This plate closes the arm sandwich of a racing drone from above and carries boards, camera and battery plug. Measure from the frame's centre, nose to −y.

- Posts: M3 screws at (±20, ±22.8). The arms below run out at 45 degrees; tape on them starts 36.6 mm out.
- Boards: four press-in nuts at (±15.25, ±15.25), each with a knurled shank 1.4 mm long for a 4.2 mm hole.
- Camera: two upright plates, 1.5 mm thick, with tabs 5 mm long at (±10.75, −28.9). They must not rattle. Their front parts begin at y = −38.2.
- Plug: 10.2 mm wide, under the tail from y = 33, its axis 2.6 mm below the deck. A cable tie 2.4 mm wide holds it at y = 35.6, with legs at x = ±5.15. Unplugging pulls 30 N aft.
- Two 2.2 mm leads slant up through the plate near (−1, 25) and (4, 25).

2,000 a year, as light as possible.

Phenolic laminate 1.5 mm thick just covers the nuts' 1.4 mm shanks, and it insulates under the boards. It is routed in one outline, with ears that reach 35 mm out over the arms.

The tail runs to y = 43 to back the plug. Its narrowest section is beside the 8.5 × 7 mm lead window, where 10.7 mm of width is left. The 30 N pull acts 3.35 mm below mid-plane, so it bends the neck with 100 N·mm: 25 MPa, plus 2 MPa of tension. Two 2.6 mm holes take the tie.

The camera slots are 6 × 1.6 mm with the cutter's round ends left in. At the tab's corners such a slot is only 4.96 mm long, so it pinches the 5 mm tab and stops the rattle. The nose ends at y = −38.0, just behind the camera plates' front parts. A 13 × 7 mm window opens the front of the plate.

CAD program (CadQuery, mm):

```python
"""Deck."""

import math
import cadquery as cq

PLATE_T = 1.5
M3_CLEAR = 3.2
STANDOFF_L = 20
STANDOFF_X = 20
STANDOFF_Y = 22.8
STACK = 30.5  # M3 flight stack standard
EARS = [(19.9, -24.6, 3.4), (22.6, -21.9, 3.5), (21.5, -10.1, -4), (21.5, 10.1, -4), (22.6, 21.9, 3.5), (19.9, 24.6, 3.4)]
DECK_OUTLINE = [(7.5, -33.7, 4.3), (16.4, -30.4, -2.4), *EARS, (12.6, 26.6, -3), (9.7, 38.6, 3), (10, 41, 2)]
SLOT_W = 1.6
DECK_WINDOW, DECK_WINDOW_Y = (13, 7), -27
LEAD_WINDOW, LEAD_WINDOW_AT, TAIL_TIE_HOLE = (8.5, 7), (1, 25.2), 2.6
TAB_Y, TAB_L = -28.9, 5
TAB_SLOT = (TAB_L + 1, SLOT_W)  # its round ends pinch the corners of the tab
CHEEK_X = (STANDOFF_L + PLATE_T) / 2
STACK_NUT_HOLE = 4.2
PLUG_Y = 33
PLUG_SIZE = (10.2, 11.2, 5.2)
PLUG_WAIST_AT = 2.6
PLUG_WAIST_DEPTH = 0.4
TIE_T = 0.9
TAIL_TIE_X, TAIL_TIE_Y = PLUG_SIZE[0] / 2 - PLUG_WAIST_DEPTH, PLUG_Y + PLUG_WAIST_AT
CORNERS = [(-1, -1), (1, -1), (1, 1), (-1, 1)]
STANDOFFS = [(a * STANDOFF_X, b * STANDOFF_Y) for a, b in CORNERS]
STACK_HOLES = [(a * STACK / 2, b * STACK / 2) for a, b in CORNERS]


def both_halves(half):
    return half + [(-x, y, r) for x, y, r in reversed(half) if x]


def band(discs):
    """The outline of a band that is laid round discs."""
    runs = []
    for (x0, y0, r0), (x1, y1, r1) in zip(discs, discs[1:] + discs[:1]):
        heading = math.atan2(y1 - y0, x1 - x0) - math.asin((r1 - r0) / math.hypot(x1 - x0, y1 - y0))
        out_x, out_y = math.sin(heading), -math.cos(heading)
        runs.append(((x0 + out_x * r0, y0 + out_y * r0), (x1 + out_x * r1, y1 + out_y * r1)))
    outline = cq.Workplane("XY").moveTo(*runs[0][0])
    for (_, end), following in zip(runs, runs[1:] + runs[:1]):
        outline = outline.lineTo(*end).tangentArcPoint(following[0], relative=False)
    return outline.close()


def window(size, at):
    return cq.Workplane("XY").moveTo(*at).rect(*size).extrude(PLATE_T).edges("|Z").fillet(2)


plate = (
    band(both_halves(DECK_OUTLINE))
    .extrude(PLATE_T)
    .pushPoints(STANDOFFS)
    .circle(M3_CLEAR / 2)
    .cutBlind(PLATE_T)
    .pushPoints(STACK_HOLES)
    .circle(STACK_NUT_HOLE / 2)
    .cutBlind(PLATE_T)
    .pushPoints([(CHEEK_X, TAB_Y), (-CHEEK_X, TAB_Y)])
    .slot2D(*TAB_SLOT, angle=90)
    .cutBlind(PLATE_T)
    .pushPoints([(a * (TAIL_TIE_X + TIE_T / 2), TAIL_TIE_Y) for a in (-1, 1)])
    .circle(TAIL_TIE_HOLE / 2)
    .cutBlind(PLATE_T)
    .cut(window(LEAD_WINDOW, LEAD_WINDOW_AT))
    .cut(window(DECK_WINDOW, (0, DECK_WINDOW_Y)))
)

result = plate
```
